Two halves make a pod at the end of a drone's arm, with a motor on each outer face. Design the half; we use 320 a year.

Datum: the shaft axis where it crosses the arm's axis; x outboard, z toward this half's motor. The arm is a 30 mm tube that ends at x = -35. A 3 mm dowel at x = -44, loose in a 3.3 mm hole in the tube, sets the pod's rotation only roughly; a jig levels the pod to within 0.2° before the neck screws are tightened.

The motor is 87 mm across, with four M4 threads on a 36 mm circle, at 45° to x. Its shaft screw, 9.5 mm wide, stands 1.8 mm proud of the mounting face. Three wires leave it at x = -30. It pulls up to 70 N, with 2.6 N m of torque.

Inside, each half holds a speed controller, 30 x 50 x 10 mm, with M3 holes at y = ±32; it must shed its heat in air of up to 40 °C. A lamp shines outboard through an opening of 40 x 13 mm, shared by both halves.

Heat and stiffness both ask for metal, and 320 a year do not pay for a casting die, so the half is milled from 6061. One set-up from the split face cuts the inside and all holes; a second cuts the outside.

It is a cup of 42 mm radius with a 1 mm wall and a 1.5 mm floor, 20 mm from the split plane. The controller sits on two ledges, 12 mm wide and 4.5 mm above the floor. They draw off its heat and keep it clear of the motor's screw heads. The floor has a 22 mm eye for the shaft screw and a slot for the wires.

Screw holes are clear on one side and tapped M3 on the other. Turned over, the same part is therefore its own partner. Four ears close the cup, and flanges with four screws close the neck. The split faces stay 0.5 mm apart, so that the neck clamps the tube before the metal meets.

The model, in build123d:

```python
"""Pod half."""

import math
from build123d import *

CLEAR = {3: 3.4, 4: 4.5, 5: 5.5, 6: 6.6}                                # ISO 273 medium
WASHER = {3: (3.2, 7, 0.5), 4: (4.3, 9, 0.8), 6: (6.4, 12, 1.6)}        # ISO 7089: bore, across, thick
ARM_D = 30
DOWEL_SEAT = 2.98
POD_DOWEL_X = -44
POD_R, POD_H, POD_WALL, POD_FLOOR = 42, 20, 1, 1.5
POD_GAP = WASHER[3][2]                                                  # the ears clamp on shims, the neck on the tube
LEDGE_Y, LEDGE_Z, LEDGE_W, LEDGE_R, POCKET_R = 28, 14, 12, 2, 6.5
NECK_X, NECK_Y, NECK_ROUND, NECK_ROUND_X, ROUNDER_PILOT = -86, 16.5, 10, -54, 3
FLANGE_X, FLANGE_Y, DOWEL_BOSS_R = -56, 23.5, 3
NECK_SCREWS = [(x, 20) for x in (-61, -80)]
EAR_AT, EAR_R, EAR_H, EAR_ANGLES, POD_FILLET = 47, 4, 6, (50, 112), 3.5
EARS = [(EAR_AT * math.cos(math.radians(a)), EAR_AT * math.sin(math.radians(a))) for a in EAR_ANGLES]
WINDOW_W, WINDOW_H = 40, 13
MOTOR_PCD, POD_EYE_D, PHASE_X, PHASE_SLOT = 36, 22, -30, (16, 8)
ESC_SCREW_Y = 32
LOW = (Align.CENTER, Align.CENTER, Align.MIN)
CUT = Mode.SUBTRACT


def polar(r, angle):
    return r * math.cos(math.radians(angle)), r * math.sin(math.radians(angle))


def round_about(r, count, start=0):
    return [polar(r, start + 360 * k / count) for k in range(count)]


def pod_plan(level):
    """The pod's outline below the tops of the ears and flanges (0), of the neck (1), and above both, with the dowel's boss (2)."""
    with BuildSketch() as s:
        Circle(POD_R)
        if level < 2:
            with Locations((NECK_X, 0)):
                Rectangle(-NECK_X, 2 * NECK_Y, align=(Align.MIN, Align.CENTER))
        else:
            with Locations((POD_DOWEL_X, 0)):
                Circle(DOWEL_BOSS_R)
        if level < 1:
            with Locations((NECK_X, 0)):
                Rectangle(FLANGE_X - NECK_X, 2 * FLANGE_Y, align=(Align.MIN, Align.CENTER))
            with Locations(*[Rot(0, 0, s * a) * Pos(EAR_AT - EAR_R, 0) for a in EAR_ANGLES for s in (1, -1)]):
                SlotCenterToCenter(2 * EAR_R, 2 * EAR_R)
        inside = lambda v: abs(math.hypot(v.X, v.Y) - POD_R) < 0.01 and abs(v.Y) > 1
        fillet([v for v in s.vertices() if inside(v)], POD_FILLET)
        if level < 1:
            fillet([v for v in s.vertices() if abs(v.X - FLANGE_X) < 0.01], POD_FILLET)
    return s.sketch


def pod_well():
    """The room over the floor, round the two ledges that carry the speed controller and take its heat."""
    with BuildSketch() as s:
        Circle(POD_R - POD_WALL)
        with GridLocations(0, 2 * POD_R, 1, 2):
            RectangleRounded(LEDGE_W, 2 * (POD_R - LEDGE_Y), LEDGE_R, mode=CUT)
        fillet([v for v in s.vertices() if abs(v.Y) > ESC_SCREW_Y], POCKET_R)
    return s.sketch


pilot = ROUNDER_PILOT                                               # the rounding runs out toward the cup
with BuildSketch() as quarter:
    with Locations((0, NECK_Y - NECK_ROUND)):
        Rectangle(pilot + NECK_ROUND, NECK_ROUND + 1, align=Align.MIN)
    with Locations((pilot + NECK_ROUND, NECK_Y - NECK_ROUND)):
        Circle(NECK_ROUND, mode=CUT)
with BuildPart() as rounding:
    with BuildSketch(Plane.XZ):
        add(quarter.sketch)
    revolve(axis=Axis.Z)
    with BuildSketch(Plane.YZ):
        add(quarter.sketch)
        mirror(about=Plane.YZ)
    extrude(amount=NECK_X)
with BuildPart() as p:
    for level, top in enumerate((EAR_H, NECK_Y, POD_H)):
        with BuildSketch(Plane.XY.offset(POD_GAP / 2)):
            add(pod_plan(level))
        extrude(amount=top - POD_GAP / 2)
    with Locations(*[(NECK_ROUND_X, s * (NECK_Y + pilot), 0) for s in (1, -1)]):
        add(rounding.part, mode=CUT)
    Cylinder(POD_R - POD_WALL, LEDGE_Z, align=LOW, mode=CUT)
    extrude(pod_well(), POD_H - POD_FLOOR, mode=CUT)
    with BuildSketch(Plane.YZ):
        Circle(ARM_D / 2)
    extrude(amount=NECK_X, mode=CUT)
    with BuildSketch(Plane.YZ):
        SlotOverall(WINDOW_W, WINDOW_H)
    extrude(amount=POD_R, mode=CUT)
    with BuildSketch():
        Circle(POD_EYE_D / 2)
        with Locations((PHASE_X, 0)):
            SlotOverall(*PHASE_SLOT, rotation=90)
        with Locations(*round_about(MOTOR_PCD / 2, 4, 45)):
            Circle(CLEAR[4] / 2)
        with Locations(*EARS, *NECK_SCREWS):
            Circle(CLEAR[3] / 2)
        with Locations(*[(x, -y) for x, y in EARS + NECK_SCREWS], (0, ESC_SCREW_Y), (0, -ESC_SCREW_Y)):
            Circle(1.5)                                             # M3
        with Locations((POD_DOWEL_X, 0)):
            Circle(DOWEL_SEAT / 2)
    extrude(amount=POD_H, mode=CUT)

result = p.part
```
